- The driven axle of a turnover table that swings chair frames through 180° for welding.
- Datum: the outer face of the table's side plate, 20 thick, with a 50 bore.
- Bearing: a pillow block insert of 40 bore with set screws, from 66 to 115 mm. It must fix the axle endways.
- Rotary actuator: hollow shaft of 32 bore with a 10 mm keyway, from 146 mm on and 75 deep, with an 11 mm screw hole through its 15 mm floor. It weighs 11 kg and hangs on this axle.
- Next to the axle a 12 mm rod stands out of the side plate at radius 70.
- Torque 90 N m, reversing. Half the table's weight, about 540 N.
- Dust and spatter.
- The actuator must come off for repair.
- 300 a year.

Torque, bearing and side plate all share one axis, so I turn the axle in one piece from C45. A welded flange would need truing afterwards.

The flange is 124 across, 2 mm inside the rod, and 14 thick, with six M8 screws on a 100 circle. An 8 mm long pilot centres it in the side plate. From there the diameters step down. The 52 neck ends at 66 mm, where its shoulder stops the axle against the bearing. The insert's set screws hold it the other way. A 39.98 journal carries the insert and ends at 120. Then comes a 31.96 stub for the actuator, up to 221.

The stub is the thinnest place. 90 N m gives 16 x 90 000 / (π x 32³) = 14 MPa there, before the keyway's notch. The 10 x 8 x 50 key takes 90 / 0.016 = 5.6 kN on 40 x 3 mm, or 47 MPa.

An M10 thread in the end takes the screw that holds the actuator on, so one screw frees it from the axle.

CAD program (CadQuery, mm):

```python
"""Drive trunnion."""

import cadquery as cq

STOCK = 3  # how far a cut runs on past its top
LEAD = 0.5  # chamfer on the flange's edges
SLIP = 0.04  # off the stub, which slides into the actuator
PITCH = {3: 0.5, 4: 0.7, 5: 0.8, 6: 1, 8: 1.25, 10: 1.5, 12: 1.75, 16: 2}
CLEAR = {3: 3.4, 4: 4.5, 5: 5.5, 6: 6.6, 8: 9, 10: 11, 12: 13.5, 16: 18}

STAND_X = 620
JOURNAL_D = 40
STAND_TOP_W = 90
CHEEK_X = 515
CHEEK_T = 20
CHEEK_PILOT, TRUNNION_D, TRUNNION_T, TRUNNION_NECK = 50, 124, 14, 52
BEARING_Z = STAND_X - CHEEK_X - CHEEK_T
ACTUATOR_PLATE_T, PLATE_GAP, STUB_D, STUB_L, KEY = 12, 4, 32, 75, (10, 8, 50)
ACTUATOR_Z = BEARING_Z + STAND_TOP_W / 2 + PLATE_GAP + ACTUATOR_PLATE_T
KEY_Z = ACTUATOR_Z + 40
TRUNNION = [(0, -8), (CHEEK_PILOT - 1.12, -8), (CHEEK_PILOT - 0.12, -7.5), (CHEEK_PILOT - 0.12, 0), (TRUNNION_D - 2 * LEAD, 0), (TRUNNION_D, LEAD), (TRUNNION_D, TRUNNION_T - LEAD),
            (TRUNNION_D - 2 * LEAD, TRUNNION_T), (TRUNNION_NECK, TRUNNION_T), (TRUNNION_NECK, BEARING_Z - 19), (JOURNAL_D - 0.02, BEARING_Z - 19)]
DRIVE_L = ACTUATOR_Z + STUB_L
DRIVE_TRUNNION = [*TRUNNION, (JOURNAL_D - 0.02, BEARING_Z + 35), (STUB_D - SLIP, BEARING_Z + 35), (STUB_D - SLIP, DRIVE_L - 1), (STUB_D - 2, DRIVE_L), (0, DRIVE_L)]

# DIN 6885 A
key_seat = (
    cq.Workplane("XZ", origin=(0, STUB_D / 2 - 5, KEY_Z))
    .slot2D(KEY[2], KEY[0], 90)
    .extrude(-(5 + STOCK))
)

trunnion = (
    cq.Workplane("XZ")
    .polyline([(d / 2, z) for d, z in DRIVE_TRUNNION])
    .close()
    .revolve(360, (0, 0), (0, 1))
    .cut(key_seat)
    # actuator: M10, 23 deep, in a core hole three pitches deeper
    .faces(">Z")
    .workplane(origin=(0, 0, DRIVE_L))
    .cboreHole(10 - PITCH[10], 10, 23, 23 + 3 * PITCH[10])
    # screws
    .copyWorkplane(cq.Workplane("XY", origin=(0, 0, TRUNNION_T)))
    .polarArray(100 / 2, 90, 360, 6)
    .hole(CLEAR[8], TRUNNION_T)
)

result = trunnion
```
